- Bracket on the front of a lifting carriage, by which two chains pull it up.
- Datum: the carriage plate's front face and the truck's centre line; the bracket's underside is 140 mm above the floor with the carriage down.
- Chains: 15 mm in front of the plate, 64.5 mm each side of centre. Each ends in an upright M14 bolt with a nut above and one below, which can grip up to 32 mm, and pulls up with at most 9.8 kN.
- The carriage plate has a spanner window behind each bolt, 40 mm wide and 66 mm high, centred on the bolt and 150 mm above the floor.
- A fixed cylinder stands 65 mm in front of the plate, on the centre line. Its widest part is 84 mm across, and the bracket passes it on every lift.
- 300 a year.

The chains pull only 15 mm from the carriage plate, so a flat plate welded on edge is enough; the moment at the seam is 2 x 9.8 kN x 15 mm = 294 N m. It is laser-cut from 20 mm S355, which leaves 23 mm of each window above and below it for nut and spanner, and has 15 mm holes for the bolts.

The body is 172 mm wide and 35 mm deep. A round bay of 96 mm diameter clears the cylinder's widest part by 6 mm all round.

The spanner windows take away the seam just where the chains pull. Wings 8 mm deep therefore carry the plate on to 120 mm each side of centre, past the windows' outer edges at 84.5 mm. About 160 mm of seam remains: 89 mm between the windows and 35.5 mm outside each.

CAD program (CadQuery, mm):

```python
"""Chain lug."""

import cadquery as cq

SIDES = (1, -1)
CLEAR = {3: 3.4, 4: 4.5, 5: 5.5, 6: 6.6, 8: 9, 10: 11, 12: 13, 14: 15}
B6305 = (25, 62, 17)
PLATE_X = 385
LUG_X = 350
LUG_HALF = 86
LUG_T = 20
LUG_WING = (8, 120)
RAM_X = 320
GLAND_D = 84
CHAIN_R = 50
SHEAVE_Y = 46
SHEAVE_RIB = 3
SHEAVE_W = 2 * B6305[2] + SHEAVE_RIB
CHAIN_Y = SHEAVE_Y + SHEAVE_W / 2

depth, reach = LUG_WING  # the wings carry the welds on past the spanner's windows
left = [(0, reach), (-depth, reach), (-depth, LUG_HALF), (LUG_X - PLATE_X, LUG_HALF)]

lug = (
    cq.Workplane("XY")
    .polyline(left + [(x, -y) for x, y in reversed(left)])
    .close()
    .extrude(LUG_T)
)
lug = lug.edges("|Z").edges("<X").fillet(10)
lug = (
    lug.edges("|Z")
    .edges(cq.selectors.BoxSelector((-depth - 1, -LUG_HALF - 1, 0), (-depth + 1, LUG_HALF + 1, LUG_T)))
    .fillet(4)
)
lug = (
    lug.faces(">Z")
    .workplane(origin=(0, 0, 0))
    .pushPoints([(RAM_X - PLATE_X, 0)])
    .hole(GLAND_D + 12)
)
lug = (
    lug.faces(">Z")
    .workplane(origin=(0, 0, 0))
    .pushPoints([(RAM_X + CHAIN_R - PLATE_X, s * CHAIN_Y) for s in SIDES])
    .hole(CLEAR[14])
)

result = lug
```
